- Protects the leads that pass from a cart's tower into its moving arm.
- Sits in a slot 18 mm wide and 20 mm high, with 5 mm corner radii, which runs through two aluminium pieces lying face to face. Together they are 16 mm thick. The arm turns close to the front mouth, so nothing may stand out there; the rear face is free round the slot.
- Leads: one of 4 mm and two of 2.4 mm. The larger one is threaded with its moulded plug on, 12 × 6.4 mm.
- The leads shift a little as the arm swings through 35 degrees.
- Dry, inside a cover, next to warm electronics.
- Quantity: 20 a year.

Milled slot edges would chafe moving leads, so the slot gets a smooth plastic liner over its full 16 mm. At 20 a year I print it in PETG.

The sleeve measures 17.6 × 19.6 mm outside, 0.2 mm clear of the slot all round, and slides in by hand. A 1.3 mm wall leaves an opening of 15 × 17 mm. The 12 × 6.4 mm plug passes through that with the other two leads already in place.

A flange of 22 × 24 mm, 1.5 mm thick, rests on the rear face. It sets the depth, covers the slot's rear edge and gives an area for adhesive. The front end finishes flush, out of the arm's way.

The piece is printed standing on its flange: the walls rise straight from it and need no support, nor does the small rounding at their foot.

Square edges at the opening's two mouths would chafe the leads as they shift, so both are rounded to 0.8 mm. At the front that leaves 0.5 mm of the 1.3 mm wall flat. The printed layers leave small steps on the roundings, which are smoothed with a scraper and fine abrasive paper before the piece is fitted.

The part in build123d (millimetres):

```python
"""Cable bush. Lines the cable slot through both aluminium pieces.

Drawn as printed: z = 0 is the rear face that the flange rests on, z points forward to the arm, and the slot's height lies along y.
"""

from build123d import *

POST = 16
FRONT_POST_X = 32
DECK_X = FRONT_POST_X + POST / 2
CROSS_X = DECK_X - 8  # rear face round the slot, measured along the cart
ARM_PIVOT = (64, 525.5)
CLEVIS_WALL = -16
CABLE_SLOT = (18, 20)
CABLE_SLOT_R = 5
LINER_PLAY, LINER_WALL, LINER_FLANGE = 0.2, 1.3, (2, 1.5)
LINER_MOUTH_R = 0.8  # the leads shift over both edges of the opening; smoothed after printing

def slot(grown):
    return CABLE_SLOT[0] + 2 * grown, CABLE_SLOT[1] + 2 * grown, CABLE_SLOT_R + grown
length, (rim, flange) = ARM_PIVOT[0] + CLEVIS_WALL - CROSS_X, LINER_FLANGE
with BuildPart() as part:
    with BuildSketch():
        RectangleRounded(*slot(-LINER_PLAY))
    extrude(amount=length)
    with BuildSketch():
        RectangleRounded(*slot(rim))
    extrude(amount=-flange)
    with BuildSketch():
        RectangleRounded(*slot(-LINER_PLAY - LINER_WALL))
    extrude(amount=length, both=True, mode=Mode.SUBTRACT)
    rear, *_, front = part.faces().sort_by(Axis.Z)
    fillet(rear.inner_wires()[0].edges() + front.inner_wires()[0].edges(), LINER_MOUTH_R)

result = part.part
```
